A bench instrument is levelled by eye with a bull's-eye level, and this part carries the level on the instrument's frame. Two parallel 30 mm rails lie with their tops flush and their centrelines 60 mm apart, each with an M6 nut in its 8 mm slot; the level sits midway between them on a 42 mm flange, 2 mm thick, with two 2.9 mm holes 36 mm apart on the line that joins the nuts. It carries only the level's 12 g, is used indoors, and must keep the level parallel to the rail tops; 10 are needed a year.

The level has to copy the plane of the rail tops, so a flat plate lying straight on both rails is enough. I laser-cut it from 4 mm 5052 sheet, tumble it and anodise it black.

It is 90 x 42 mm: 90 reaches the outer edges of both rails, and 42 matches the flange. Two 6.6 mm holes at 30 mm from the middle take the M6 screws. Their 10.5 mm heads clear the flange by 3.7 mm.

The flange's holes, 18 mm out, lie over the rails, where a nut or a long screw has no room. So I tap M2.5 into the plate itself. A 5 mm screw through the 2 mm flange uses 3 mm of thread and ends 1 mm above the rail. In 2 mm sheet the same screw would stand out below and lift the plate.

CAD program (build123d, mm):

```python
"""Level plate."""

import math
from build123d import *

UP = (0, 0, 1)
SIDES = (-1, 1)  # left, right
CLEAR = {2.5: 2.9, 3: 3.4, 4: 4.5, 5: 5.5, 6: 6.6, 8: 9}
CENTRE_X = 30
LEVEL_PLATE = (90, 42, 4)
LEVEL_HOLES = 18


def at(point, way=UP, across=None):
    """A place whose z axis points along way."""
    return Plane(point, x_dir=across, z_dir=way).location


def mouths(way, *points):
    """Places on a face that looks along way."""
    return Locations(*[at(point, way) for point in points])


class Turned(BasePartObject):
    """A body of revolution about z, from its outline of (diameter, z)."""

    def __init__(self, *outline, mode=Mode.ADD):
        section = Face(Wire.make_polygon([(d / 2, 0, z) for d, z in outline]))
        super().__init__(Solid.revolve(section, 360, Axis.Z), mode=mode)


class Bore(Turned):
    """A hole down from its mouth, in steps of (diameter, depth), with a lead-in and a drill's point if wanted."""

    def __init__(self, *steps, lead=0, point=False):
        outline, top = [(0, 0)] + [(steps[0][0] + 2 * lead, 0)] * bool(lead), lead
        for d, depth in steps:
            outline += [(d, -top), (d, -depth)]
            top = depth
        tip = steps[-1][0] / 2 / math.tan(math.radians(59)) * point
        super().__init__(*outline, (0, -top - tip), mode=Mode.SUBTRACT)


with BuildPart() as plate:
    with BuildSketch():
        RectangleRounded(*LEVEL_PLATE[:2], 1)
    extrude(amount=LEVEL_PLATE[2])
    with mouths(UP, *[(s * CENTRE_X, 0, LEVEL_PLATE[2]) for s in SIDES]):
        Bore((CLEAR[6], LEVEL_PLATE[2]))
    with mouths(UP, *[(s * LEVEL_HOLES, 0, LEVEL_PLATE[2]) for s in SIDES]):
        Bore((2.5, LEVEL_PLATE[2]))  # M2.5

result = plate.part
```
